We need the moving half of a robot's column stop. It hangs under the turning waist and strikes a fixed pin when the waist has turned 168.5° either way from straight ahead.

Datum: the column axis and the underside of the reducer's flange. The flange has M8 screws on a 168 mm circle, 22.5° apart, the first pair 11.25° either side of your centreline; you may use longer screws there. The pin is 15 mm wide, with flat, parallel flanks. It stands opposite your centreline at zero, between radii 77 and 97 mm, and its top is 13 mm below the flange. Apart from the striking part, keep everything above that top. Your room lies between the reducer's body, 150 mm across, and the cables, which roll outside radius 99 mm; it ends at the base's shelf, 33 mm below the flange.

In a crash the pin folds at about 3,500 N m. The block must survive, because replacing it means lifting the robot. 1,500 a year.

A crash puts 3,500 / 0.087 = 40 kN on the block, and only the pin may give way. I make it a ring segment of quenched and tempered 42CrMo4, between radii of about 76 and 98 mm. It is laser-cut from 25 mm plate.

Milling two steps leaves a 12 mm foot, 1 mm clear of the pin's top, and a central tooth 13 mm deeper. Each tooth face is set 7.5 mm off the radial line at 11.5°, so it meets the pin's flank flat, not on an edge. The tooth is about 20 mm thick; with the force 7 mm below the foot it bends at some 190 MPa.

The foot spreads over six of the flange's screws. Even without friction each carries about 7 kN in shear. Counterbores 8 mm deep sink the heads flush, so the pin passes under them.

CAD program (build123d, mm):

```python
"""Stop block. z is the column axis, with the flange's underside at z = 95; the tooth points down, and the centreline is +x."""

from collections import namedtuple
from math import acos, atan2, cos, degrees, dist, hypot, radians, sin, tan
from build123d import *

CENTRE = (0, 0)
STOCK = 2.5  # on each machined face of a casting
LEAD_IN = 0.6
Thread = namedtuple("Thread", "pitch drill clear head key")
THREADS = {3: Thread(0.5, 2.5, 3.4, 5.5, 2.5), 4: Thread(0.7, 3.3, 4.5, 7, 3), 5: Thread(0.8, 4.2, 5.5, 8.5, 4), 6: Thread(1, 5, 6.6, 10, 5),
           8: Thread(1.25, 6.8, 9, 13, 6), 10: Thread(1.5, 8.5, 11, 16, 8), 12: Thread(1.75, 10.2, 13.5, 18, 10),
           20: Thread(1.5, 18.5, 22, 30, 17), 24: Thread(1, 23, 26, 36, 19)}  # ISO 261, 273, 4762
Cycloid = namedtuple("Cycloid", "flange body carrier nose seat back tail output case_circle case_count case_screw out_circle out_count out_screw ratio")
RV_60 = Cycloid(183, 150, 130, 27, 42, 62, 70, 82, 168, 16, 8, 96, 8, 12, 102.17)
STOP_R, STOP_WIDE, STOP_SPAN, STOP_FOOT, STOP_GRIP, TOOTH_HIGH, STOP_AT = 87, 22, 58, 12, 4, 25, 168.5  # J1 stop block
PIN_WIDE = 15
J1_FACE = 157
WAYS = {"+X": Vector(1, 0, 0), "-X": Vector(-1, 0, 0), "+Y": Vector(0, 1, 0), "-Y": Vector(0, -1, 0), "+Z": Vector(0, 0, 1), "-Z": Vector(0, 0, -1)}
CUT = Mode.SUBTRACT
ASIDE = Mode.PRIVATE


def point(axis, level, at=CENTRE):
    u, v = at
    return Vector({"X": (level, u, v), "Y": (u, level, v), "Z": (u, v, level)}[axis[-1]])


def across(axis, level):
    return Plane(point(axis, level), x_dir=point(axis, 0, (1, 0)), z_dir=WAYS[{"X": "+X", "Y": "-Y", "Z": "+Z"}[axis[-1]]])


def seat(way, level, at=CENTRE, turn=0):
    """The place of something that stands on a face which looks that way."""
    return Plane(point(way, level, at), x_dir=point(way, 0, polar(1, turn)), z_dir=WAYS[way]).location


def polar(r, angle, at=CENTRE):
    return at[0] + r * cos(radians(angle)), at[1] + r * sin(radians(angle))


def ring(d, count, start=0, at=CENTRE):
    return [polar(d / 2, start + 360 * k / count, at) for k in range(count)]


def rect(u0, u1, v0, v1, r=0):
    return list(dict.fromkeys([(u0 + r, v0 + r, r), (u1 - r, v0 + r, r), (u1 - r, v1 - r, r), (u0 + r, v1 - r, r)]))


def centred(wide, high, r=0, at=CENTRE):
    return rect(at[0] - wide / 2, at[0] + wide / 2, at[1] - high / 2, at[1] + high / 2, r)


def inset(outline, by):
    return [(u, v, r - by) for u, v, r in outline]


def swung(outline, angle):
    return [(*polar(hypot(u, v), degrees(atan2(v, u)) + angle), r) for u, v, r in outline]


def tangents(outline):
    """For each circle of an outline: where it is reached, and where it is left."""
    lines = []
    for a, b in zip(outline, outline[1:] + outline):
        out = degrees(atan2(b[1] - a[1], b[0] - a[0]) - acos((a[2] - b[2]) / dist(a[:2], b[:2])))
        lines.append((polar(a[2], out, a), polar(b[2], out, b)))
    return [(lines[k - 1][1], lines[k][0]) for k in range(len(outline))]


def profile(outline, plane=Plane.XY):
    with BuildSketch() as sketch:
        if len(outline) == 1:
            with Locations(outline[0][:2]):
                Circle(outline[0][2])
        else:
            ends = tangents(outline)
            with BuildLine():
                for k, (reached, left) in enumerate(ends):
                    straight = Line(ends[k - 1][1], reached)
                    if outline[k][2]:
                        TangentArc(reached, left, tangent=straight % 1)
            make_face()
    return plane * sketch.face()


def pad(axis, start, end, outline, draft=0, edge=0, mode=Mode.ADD):
    """Extrudes an outline from start to end, with draft, and rounds its far edge."""
    face, way = profile(outline, across(axis, start)), point(axis, end - start)
    if draft:
        far = profile(inset(outline, way.length * tan(radians(draft))), across(axis, end))
        solid = Solid.make_loft([face.outer_wire(), far.outer_wire()], ruled=True)
    else:
        solid = Solid.extrude(face, way)
    if edge:
        solid = solid.fillet(edge, solid.faces().sort_by(Axis((0, 0, 0), way))[-1].edges())
    return solid if mode == ASIDE else add(solid, mode=mode)


def turned(points, place=Location(), mode=Mode.ADD):
    """Revolves a section of (radius, height) about the z axis of a place."""
    solid = place * Solid.revolve(Face(Wire.make_polygon([(r, 0, z) for r, z in dict.fromkeys(points)])), 360, Axis.Z)
    return solid if mode == ASIDE else add(solid, mode=mode)


Facing = namedtuple("Facing", "name way level outline high", defaults=[STOCK + 0.5])  # takes off what stands above the level
Bore = namedtuple("Bore", "name way level at d depth raw fit", defaults=[0, False])  # raw: the hole that is there before
Drilled = namedtuple("Drilled", "name way level at d depth head sunk", defaults=[0, 0])  # head without sunk: a countersink
Tapped = namedtuple("Tapped", "name way level at d depth")
Reamed = namedtuple("Reamed", "name way level at d depth")


def drill_point(d, depth):
    return [(d / 2, -depth), (0, -depth - d / 2 * tan(radians(20)))]


def before_reaming(d):
    return round(d) - (0.2 if d < 13 else 0.25)


def hole_section(cut):
    r = cut.d / 2
    if isinstance(cut, Bore):
        return [(0, 0), (r + LEAD_IN * cut.fit, 0), (r, -LEAD_IN * cut.fit), (r, -cut.depth), (0, -cut.depth)]
    if isinstance(cut, Tapped):
        thread = THREADS[cut.d]
        return [(0, 0), (r, 0), (r, -cut.depth), (thread.drill / 2, -cut.depth), *drill_point(thread.drill, cut.depth + 2 * thread.pitch)]
    if isinstance(cut, Reamed):
        drill = before_reaming(cut.d)
        return [(0, 0), (r, 0), (r, -cut.depth), (drill / 2, -cut.depth), *drill_point(drill, cut.depth + 1)]
    mouth = [(cut.head / 2, 0), (cut.head / 2, -cut.sunk), (r, -cut.sunk or r - cut.head / 2)] if cut.head else [(r, 0)]
    return [(0, 0), *mouth, *drill_point(cut.d, cut.depth + 0.3)]


def machine(*cuts, frame=Location()):
    chips = []
    for cut in cuts:
        if isinstance(cut, Facing):
            chips.append(pad(cut.way, cut.level, cut.level + cut.high * sum(WAYS[cut.way]), cut.outline, mode=ASIDE))
        else:
            chips += [turned(hole_section(cut), seat(cut.way, cut.level, at), ASIDE) for at in ([cut.at] if isinstance(cut, Bore) else cut.at)]
    add([frame * chip for chip in chips], mode=CUT)


def case_holes(rv, at=CENTRE):
    return ring(rv.case_circle, rv.case_count, 180 / rv.case_count, at)


STOP_SEAT = J1_FACE - RV_60.back
STOP_OUTLINE = [(*polar(STOP_R + 0.5, -STOP_SPAN), STOP_WIDE / 2), (0, 0, STOP_R + STOP_WIDE / 2), (*polar(STOP_R + 0.5, STOP_SPAN), STOP_WIDE / 2),
                (0, 0, STOP_WIDE / 2 - STOP_R)]
STOP_STEPS = [Facing("step", "-Z", STOP_SEAT - STOP_FOOT, swung(centred(96, 84, 10.5, (STOP_R - 18, side * (42 - PIN_WIDE / 2))), side * (180 - STOP_AT)), TOOTH_HIGH)
              for side in (1, -1)]
STOP_HOLES = Drilled("screw holes", "-Z", STOP_SEAT - STOP_FOOT, case_holes(RV_60)[-3:] + case_holes(RV_60)[:3], 8.4, STOP_FOOT, 13.5, STOP_FOOT - STOP_GRIP)

with BuildPart() as block:
    pad("Z", STOP_SEAT, STOP_SEAT - TOOTH_HIGH, STOP_OUTLINE)
    machine(*STOP_STEPS)
    machine(STOP_HOLES)

result = block.part
```
